- Carries a servo motor on its machine and holds the shaft's fixed bearing. 10,000 a year.
- Datum: mounting face, z = 0, rearward positive.
- Machine: 90 mm square, pilot 80 mm and 3 mm high, four M6 screws on a 100 mm circle at 45 degrees.
- Bearing 15 x 35 x 11, front face at z = 8.5. A circlip 21.5 mm across turns just ahead of it.
- Brake: 71 mm plate standing at z = 21, three M3 screws on a 32.5 mm radius at 0, 120 and 240 degrees. Its short pilot enters the bearing's seat and clamps the outer ring.
- Housing: 80 mm square with corners clipped by 14.5 mm and hollowed to a 6 mm radius round the M6 screws, joint at z = 10.5, bore 74 mm, M4 threads at (±35.4, ±25), O-ring 71.5 x 1.5, 3 mm dowel at (18, -36) standing out 3 mm.
- Loads: 420 N radially and 217 N forward at the bearing; 9 N m about the axis.
- Dust and splashes.

The flange joins four neighbours on one axis, at a volume that pays for a die. I cast it in A380 and machine only faces, pilot, spigot, seat and holes.

A 4 mm web joins the rim to a bearing hub of 43 mm, which leaves 4 mm round the bearing. Six ribs stiffen the web. Hub, spigot and three screw bosses all end at z = 21, so one face carries the brake. The seat is bored to M6 for a fixed ring, and its floor is relieved inside 29 mm, so only the outer ring touches. The 24 mm opening clears the circlip by 1.25 mm.

The spigot is 73.96 mm with a groove 1.2 mm deep, which squeezes the O-ring by 20%. It centres the joint, so the dowel's hole is 3.3 mm and only clocks. The M4 heads sink 0.4 mm below the mounting face; their counterbores nick the pilot slightly. Pockets 5.5 mm deep, hidden by the housing, even out the casting's wall.

The model, in CadQuery:

```python
"""Front flange."""

from math import cos, hypot, radians, sin, tan
import cadquery as cq

STOCK = 0.5  # left on cast faces that are machined
LEAD_IN = 0.5
SEAM = 0.4  # chamfer round the castings' machined faces
DRAFT_IN = 1.4
DRAFT_LOW = 3
CAST_FILLET, ROOT_FILLET, TIP_FILLET = 1, 0.8, 0.5  # at walls; at ribs and the pilot's root; at the floors of cored pockets
PITCH = {3: 0.5, 4: 0.7, 5: 0.8}
CLEARANCE = {3: 3.4, 4: 4.5, 6: 6.6}
HOLE_LEAD, RUN_OUT = 0.3, 2  # chamfer of tapped holes, dowel's hole and bearing's seat; pitches drilled past a thread
FRONT_DOWEL = (18, -36)
DOWEL_D = 3
DOWEL_DEPTH = 3.3
DOWEL_SLIP_D = 3.3  # the spigot centres, the dowel only clocks
BORE_D, SPIGOT_D, SPIGOT_L, SPIGOT_BORE = 74, 73.96, 6, 69
GROOVE_D, GROOVE_W, GROOVE_FROM = 71.6, 2, 2.2
FLANGE_W, FLANGE_T, FLANGE_CLIP, FLANGE_DRAFT = 90, 10.5, 7.6, 2
PILOT_D, PILOT_H = 80, 3
MOUNT_CIRCLE = 100
MOUNT_XY = MOUNT_CIRCLE / 2 * cos(radians(45))
RECESS_D, RECESS_FLOOR, RECESS_DRAFT = 70, 3.5, 5
BOSS_D, BOSS_TOP_D, BOSS_TOP = 44, 41, 1.5
BOSS_RING_D, BOSS_RING_STEP = 35, 0.2
OPENING_D = 24
FLANGE_WEB, FLANGE_HUB_D, FLANGE_HUB_END = 4, 43, 21  # hub, brake bosses and spigot end in one face
FLANGE_SPIGOT_L, BRAKE_BOSS_D = FLANGE_HUB_END - FLANGE_T, 7
POCKET_W, POCKET_REACH, POCKET_DEPTH = 79, (26, 20), 6
RIB_COUNT, RIB_W, RIB_H = 6, 3.5, 6
SEAT_RELIEF_D, SEAT_RELIEF = 29, 0.7
FLANGE_SCREW_Y = 25
FLANGE_CBORE_D, FLANGE_CBORE = 7.5, 4.4
FRONT_BEARING, FRONT_BEARING_AT = (15, 35, 11), 8.5  # 6202, fixed: the brake's pilot clamps its outer ring
SEAT_GRIP = 0.016
BRAKE_SCREW_R = 32.5
BRAKE_THREAD = 8


def corners(x, y):
    return [(x, y), (-x, y), (-x, -y), (x, -y)]


def polar(radius, angle, *z):
    return (radius * cos(radians(angle)), radius * sin(radians(angle)), *z)


def lean(depth, angle):
    return depth * tan(radians(angle))


MOUNT_HOLES = corners(MOUNT_XY, MOUNT_XY)
FLANGE_SCREWS = corners(MOUNT_XY, FLANGE_SCREW_Y)
BRAKE_SCREWS = [polar(BRAKE_SCREW_R, a) for a in (0, 120, 240)]


def half_section(points):
    """A half section through (radius, z) or (radius, z, fillet), to be revolved about z."""
    section = cq.Sketch().polygon([p[:2] for p in [*points, points[0]]])
    for r, z, radius in (p for p in points if len(p) == 3):
        section = section.reset().vertices(cq.selectors.NearestToPointSelector((r, z, 0))).fillet(radius)
    return cq.Workplane("XZ").placeSketch(section.reset())


def ring_section(bore, outside, start, end):
    return half_section([(bore / 2, start), (outside / 2, start), (outside / 2, end), (bore / 2, end)])


def inside_of(contour):
    """All that lies between a contour and the axis."""
    return half_section([(0, contour[0][1]), *contour, (0, contour[-1][1])])


def clipped_square(width, clip, z=0):
    square = cq.Sketch().rect(width, width).vertices().chamfer(clip).reset()
    return cq.Workplane("XY", origin=(0, 0, z)).placeSketch(square)


def spigot_contour(face, way, diameter=SPIGOT_D, length=SPIGOT_L):
    """From a spigot's bore over its end to the joint face at z = face; it points along way."""
    r, end = diameter / 2, face + way * length
    return [(SPIGOT_BORE / 2 - 1, end), (r - LEAD_IN, end), (r, end - way * LEAD_IN), (r, face)]


def spigot_stock(face, way, **size):
    """All that lies outside a spigot and its joint face."""
    contour = spigot_contour(face, way, **size)
    r, end = contour[0]
    return half_section([*contour, (FLANGE_W, face), (FLANGE_W, end + way), (r, end + way)])


def ring_groove(face, way):
    return ring_section(GROOVE_D, BORE_D + 1, face + way * GROOVE_FROM, face + way * (GROOVE_FROM + GROOVE_W))


def circles(z, places, diameter):
    return cq.Workplane("XY", origin=(0, 0, z)).pushPoints(places).circle(diameter / 2)


def blind_holes(z, places, diameter, depth, drill, deeper):
    """The room of chamfered holes under the plane at z, each with its drilled end and the drill's point."""
    r, end = diameter / 2, -depth - deeper
    pilot = [(drill / 2, -depth), (drill / 2, end)] if deeper else []
    hole = half_section(
        [(0, 0), (r + HOLE_LEAD, 0), (r, -HOLE_LEAD), (r, -depth), *pilot, (0, end - 0.3 * drill)]
    ).revolve().val()
    return cq.Workplane("XY", origin=(0, 0, z)).pushPoints(places).eachpoint(lambda loc: hole.moved(loc), True)


def tapped_holes(z, places, size, depth):
    return blind_holes(z, places, size, depth, size - PITCH[size], RUN_OUT * PITCH[size])


def dowel_slip_hole(z, place):
    return blind_holes(z, place, DOWEL_SLIP_D, DOWEL_DEPTH, DOWEL_SLIP_D, 0)


def rim(part, z):
    """The outer edges of the joint face at z."""
    faces = part.faces("|Z").filter(lambda f: abs(f.Center().z - z) < 0.01).vals()
    return part.newObject(max(faces, key=lambda f: f.Area()).outerWire().Edges())


FRONT_SEAT_R = (FRONT_BEARING[1] - SEAT_GRIP) / 2
FRONT_SEAT = [(FRONT_SEAT_R + HOLE_LEAD, FLANGE_HUB_END), (FRONT_SEAT_R, FLANGE_HUB_END - HOLE_LEAD), (FRONT_SEAT_R, FRONT_BEARING_AT),
              (SEAT_RELIEF_D / 2, FRONT_BEARING_AT), (SEAT_RELIEF_D / 2 - SEAT_RELIEF, FRONT_BEARING_AT - SEAT_RELIEF),
              (OPENING_D / 2, FRONT_BEARING_AT - SEAT_RELIEF), (OPENING_D / 2, 0)]


def front_flange_casting():
    back, floor, top = FLANGE_T + STOCK, RECESS_FLOOR + FLANGE_WEB, -PILOT_H - STOCK
    spigot_end, hub_end, seat = back + FLANGE_SPIGOT_L, FLANGE_HUB_END + STOCK, FRONT_BEARING_AT + STOCK
    seat_r, opening_r, root_r = FRONT_BEARING[1] / 2 - STOCK, OPENING_D / 2 - STOCK, BORE_D / 2 + STOCK + lean(FLANGE_SPIGOT_L, DRAFT_IN)
    casting = (
        clipped_square(FLANGE_W, FLANGE_CLIP, back)
        .extrude(-back - STOCK, taper=FLANGE_DRAFT)
        .cut(cq.Workplane("XY").cylinder(4 * FLANGE_T, BORE_D / 2 - 1))
    )
    casting = casting.union(half_section([
        (opening_r, BOSS_TOP + BOSS_RING_STEP), (BOSS_RING_D / 2 - BOSS_RING_STEP, BOSS_TOP + BOSS_RING_STEP), (BOSS_RING_D / 2, BOSS_TOP),
        (BOSS_TOP_D / 2, BOSS_TOP, 1), (BOSS_D / 2, RECESS_FLOOR, 1),  # boss
        (RECESS_D / 2 - lean(RECESS_FLOOR - top, RECESS_DRAFT), RECESS_FLOOR, 1), (RECESS_D / 2, top),  # recess
        (PILOT_D / 2 + STOCK, top), (PILOT_D / 2 + STOCK + lean(PILOT_H, DRAFT_LOW), -STOCK, ROOT_FILLET), (PILOT_D / 2 + 2, -STOCK),  # pilot
        (root_r, back), (BORE_D / 2 + STOCK, spigot_end), (SPIGOT_BORE / 2, spigot_end),
        (SPIGOT_BORE / 2 - lean(spigot_end - floor, DRAFT_LOW), floor, CAST_FILLET),  # spigot
        (FLANGE_HUB_D / 2 + lean(hub_end - floor, FLANGE_DRAFT), floor, CAST_FILLET), (FLANGE_HUB_D / 2, hub_end), (seat_r, hub_end),
        (seat_r - lean(hub_end - seat, DRAFT_IN), seat, 1), (opening_r - lean(seat - BOSS_TOP, FLANGE_DRAFT), seat),  # bearing hub
    ]).revolve())

    rib_r = (FLANGE_HUB_D + SPIGOT_BORE) / 4
    casting = casting.union(
        cq.Workplane("XY", origin=(0, 0, floor - 1))
        .polarArray(rib_r, 0, 360, RIB_COUNT)
        .rect((SPIGOT_BORE - FLANGE_HUB_D) / 2 + 2, RIB_W)
        .extrude(RIB_H + 1, taper=DRAFT_LOW)
    )

    def at_rib_root(edge):
        """Whether an edge is where a rib meets the floor, the hub or the spigot."""
        x, y, z = edge.Center().toTuple()
        off_middle = abs(hypot(x, y) - rib_r)
        if abs(edge.startPoint().z - edge.endPoint().z) > 0.1:  # up the walls
            return floor < z < floor + RIB_H and off_middle < 7
        if abs(z - floor) < 0.01:  # along the floor
            return off_middle < 2
        return abs(z - floor - RIB_H) < 0.01 and 2 < off_middle < 7  # ends of the rib's top

    casting = casting.edges().filter(at_rib_root).fillet(ROOT_FILLET)
    casting = casting.union(circles(floor - 1, BRAKE_SCREWS, BRAKE_BOSS_D).extrude(hub_end - floor + 1, taper=DRAFT_IN))
    casting = casting.cut(circles(-STOCK, MOUNT_HOLES, CLEARANCE[6] - STOCK).extrude(back + STOCK, taper=DRAFT_LOW))
    casting = casting.cut(circles(-STOCK, FLANGE_SCREWS, CLEARANCE[4] - STOCK).extrude(back + STOCK, taper=DRAFT_LOW))

    pockets = (  # even out the wall where the housing hides them
        cq.Sketch()
        .rect(2 * POCKET_REACH[0], POCKET_W)
        .rect(POCKET_W, 2 * POCKET_REACH[1])
        .circle(root_r + 0.05, mode="s")
        .push([FRONT_DOWEL])
        .rect(2 * DOWEL_D, 4 * DOWEL_D, mode="s")
        .reset()
        .clean()
        .vertices()
        .fillet(1.2)
        .reset()
    )
    for pocket in pockets.moved(cq.Location((0, 0, back))):
        mouth = pocket.outerWire()
        bottom = mouth.offset2D(-lean(POCKET_DEPTH, FLANGE_DRAFT), "intersection")[0].moved(cq.Location((0, 0, -POCKET_DEPTH)))
        core = cq.Workplane(obj=cq.Solid.makeLoft([mouth, bottom]))
        casting = casting.cut(core.faces("<Z").edges().fillet(TIP_FILLET))
    return casting


flange = (
    front_flange_casting()
    .cut(spigot_stock(0, -1, diameter=PILOT_D, length=PILOT_H).revolve())
    .cut(spigot_stock(FLANGE_T, 1, length=FLANGE_SPIGOT_L).revolve())
    .cut(ring_groove(FLANGE_T, 1).revolve())
)
for face in (0, FLANGE_T):
    flange = rim(flange, face).chamfer(SEAM)
flange = (
    flange
    .cut(inside_of([(FLANGE_HUB_D, FLANGE_HUB_END + 1), (FLANGE_HUB_D, FLANGE_HUB_END), *FRONT_SEAT]).revolve())
    .cut(tapped_holes(FLANGE_HUB_END, BRAKE_SCREWS, 3, BRAKE_THREAD))
    .cut(circles(0, MOUNT_HOLES, CLEARANCE[6]).extrude(FLANGE_T))
    .cut(circles(0, FLANGE_SCREWS, CLEARANCE[4]).extrude(FLANGE_T))
    .cut(circles(-PILOT_H, FLANGE_SCREWS, FLANGE_CBORE_D).extrude(PILOT_H + FLANGE_CBORE))
    .cut(dowel_slip_hole(FLANGE_T, [FRONT_DOWEL]))
)

result = flange
```
